Inside a robot's wrist joint, an 80 W frameless motor needs a case that holds its stator, the rotor's rear bearing and the brake. Datum: the case's front face, z toward the brake; angles about the axis.

- Front: a motor shield with a 40 mm spigot, 2 mm long.
- Stator: 40 mm across, with a 26 mm bore, z 3 to 22, bonded in.
- Rear bearing: 26 mm outside, 5 mm wide, from z 24, pushed forward by a wave spring that needs 0.6 mm.
- Brake: seats at z 31; three M2.5 screws on a 33 mm circle at 90, 210 and 330°. The rotor's 17 mm shaft runs through to it.
- Three M3 tie screws run through to the gear, on a 47.5 mm circle at 60, 180 and 300°. Three M3 standoffs stand between them at 0, 120 and 240°.
- Three motor wires and the two thin leads of the motor's thermistor leave at radius 17, 270°.
- The finished motor goes in through a 56 mm bore.
- Motor torque 0.5 N m at peak; its heat must get out. 300 a year.

Stator and bearing must share one axis, or the rotor runs off-centre in its air gap. One turned piece of 6061-T6 carries both, and the aluminium leads the winding's heat away.

The outside is 55 mm, which passes the 56 mm bore with 0.5 mm to spare all round. The stator's seat is 40.06 mm, leaving 0.03 mm a side for adhesive, and ends at a 1 mm shoulder that sets the stator's depth. That leaves a wall of 7.5 mm. The tie-screw holes run down its middle with about 2 mm on either side.

Behind the stator a 7 mm end wall holds the 26 mm bearing seat. The seat is 5.6 mm deep, for bearing and wave spring, and ends at a lip with a 22 mm bore that the spring pushes against. The same wall is thick enough for the threads of brake and standoffs, and a 4 mm hole lets the motor wires through to the back.

The bearing can't come in on the rotor's shaft. The lip bars it from behind, and in front the stator's bore is 26 mm too, which leaves it no play: a stator that sits 0.03 mm off in its adhesive would jam it on the way into its seat. So wave spring and bearing must go in before the stator is bonded. The shaft is then pressed into the bearing's inner ring while that ring stands on a sleeve, 17.5 mm inside and 19.5 mm outside, put through the lip's bore.

The model, in FreeCAD:

```python
"""Small motor case. Its front face, the brief's datum, lies at z = -21 here."""

import math
import FreeCAD as App
import Part
from FreeCAD import Vector

Z = Vector(0, 0, 1)
PITCH = {2.5: 0.45, 3: 0.5, 4: 0.7, 5: 0.8, 6: 1, 8: 1.25, 10: 1.5}
CLEAR = {2.5: 2.9, 3: 3.4, 4: 4.5, 5: 5.5, 6: 6.6, 8: 9, 10: 11}
BOND = 0.06
LEAD = 0.5  # lead-in chamfer
SPRING_GAP = 0.6
bearing_d, bearing_width = 26, 5  # 6803

case_d, case, case_m, case_pcd = 55, (-21, 10), 3, 47.5
stator_d, stator, journals = 40, (-18, 1), (-19, 3)
brake_m, brake_pcd = 2.5, 33
lead_d, lead_r = 4, 17
POST_ANGLES, CASE_ANGLES, BRAKE_ANGLES = (0, 120, 240), (60, 180, 300), (90, 210, 330)
MOTOR_LEAD_ANGLE = 270


def polar(r, angle, z=0):
    return Vector(r * math.cos(math.radians(angle)), r * math.sin(math.radians(angle)), z)


def turned(points):
    corners = [Vector(r, 0, z) for r, z in points]
    section = Part.Face(Part.makePolygon(corners + corners[:1]))
    return section.revolve(Vector(0, 0, 0), Z, 360)


def plain(at, d, depth):
    return Part.makeCylinder(d / 2, depth + 0.5, at + Z * 0.5, -Z)


def tapped(at, m, thread, through=False):
    """A threaded hole; a blind one is drilled on under its thread."""
    if through:
        return plain(at, m, thread + 0.5)
    pitch = PITCH[m]
    r, depth = (m - pitch) / 2, thread + 2.5 * pitch
    hole = turned([(0, 0.5), (m / 2, 0.5), (m / 2, -thread), (r, -thread), (r, -depth), (0, -depth - 0.6 * r)])
    return hole.translated(at)


def broken(profile):
    """A turned profile of (diameter, z) or (diameter, z, chamfer) as plain corners (radius, z)."""
    corners, out = [Vector(p[0] / 2, p[1], 0) for p in profile], []
    for k, (corner, given) in enumerate(zip(corners, profile)):
        neighbours = (corners[k - 1], corners[(k + 1) % len(corners)])
        out += [corner + (n - corner).normalize() * given[2] for n in neighbours] if len(given) > 2 else [corner]
    return [(p.x, p.y) for p in out]


front, back = case
seat, seat_floor = bearing_d, journals[1] + bearing_width + SPRING_GAP
wall = back - journals[1]

profile = [
    (stator_d + BOND, front, LEAD), (case_d, front, LEAD), (case_d, back, LEAD), (seat - 4, back), (seat - 4, seat_floor),
    (seat, seat_floor), (seat, journals[1], LEAD), (stator_d - 2, journals[1]), (stator_d - 2, stator[1]), (stator_d + BOND, stator[1]),
]
holes = [
    *(plain(polar(case_pcd / 2, a, back), CLEAR[case_m], back - front + 1) for a in CASE_ANGLES),
    plain(polar(lead_r, MOTOR_LEAD_ANGLE, back), lead_d, wall + 0.5),
    *(tapped(polar(case_pcd / 2, a, back), 3, 7) for a in POST_ANGLES),
    *(tapped(polar(brake_pcd / 2, a, back), brake_m, wall, True) for a in BRAKE_ANGLES),
]

piece = turned(broken(profile))
for hole in holes:
    piece = piece.cut(hole)

result = piece
Part.show(result)
```
